The inner length of a folding drone arm runs from a clamp at the frame to the fold joint. Take its inner end as zero.
- The frame's clamp has a 40.1 mm bore and grips from 0 to 43 mm. Two 4 mm dowels enter from below at 7 and 29 mm.
- The fold joint has a 40.2 mm bore and grips from 146 to 204 mm, where it has a stop. Two M4 locating screws enter at 160 and 187 mm from the hinge's side, which is 90° anticlockwise of the arm seen from above.
- Inside, the motor's leads lie in a loose coil 32 mm across.

The rotor lifts with 150 N at full thrust, 662 mm from zero. The arm is used outdoors and gets knocked about in a van. Six go into each drone, 1,200 a year.

At the clamp's mouth the rotor's lift bends the tube with 150 N x 619 mm = 93 N m. A round tube of 40 x 1.5 mm has a section modulus of 1,683 mm³, so it sees 55 MPa there.

The worst section is the dowel hole at 29 mm, on the side that lift puts in tension. The hole leaves about 1,510 mm³, and 150 N x 633 mm gives 63 MPa. Tripled at the hole's edge this is about 190 MPa, below the 240 MPa at which 6061-T6 yields. The 37 mm bore leaves 2.5 mm around the coiled leads.

It is stock tube, sawn to 204 mm and drilled. Each hole goes through one wall only, so the opposite wall stays whole. The dowel holes are 4.15 mm and the screw holes 4.2 mm: they fix the angle and the position, while the clamps carry the bending.

CAD program (build123d, mm):

```python
"""Stub tube."""

from build123d import *

FOLD_R = 375
TUBE_D, TUBE_WALL = 40, 1.5
CLAMP_R = 160
CLAMP_STOP = 3
ROOT_PIN_SLIP = 4.15
ROOT_PIN_XS = (10, 32)
STUB_R = CLAMP_R + CLAMP_STOP
TUBE_STOP = 8
SIDE_SCREW_XS = (-25, -52)
UP = (Align.CENTER, Align.CENTER, Align.MIN)


def facing(point, way):
    """A place at the point whose z looks that way."""
    return Location(Plane(origin=point, z_dir=way))


STUB_L = FOLD_R - TUBE_STOP - STUB_R
STUB_HOLES = [*[(x - CLAMP_STOP, (0, 0, -1), ROOT_PIN_SLIP) for x in ROOT_PIN_XS], *[(FOLD_R + x - STUB_R, (0, 1, 0), 4.2) for x in SIDE_SCREW_XS]]
diameter = TUBE_D
wall = TUBE_WALL
length = STUB_L
holes = STUB_HOLES

with BuildPart() as piece:
    with BuildSketch(Plane.YZ):
        Circle(diameter / 2)
        Circle(diameter / 2 - wall, mode=Mode.SUBTRACT)
    extrude(amount=length)
    for x, way, size in holes:
        with Locations(facing((x, 0, 0), way)):
            Cylinder(size / 2, diameter, align=UP, mode=Mode.SUBTRACT)

result = piece.part
```
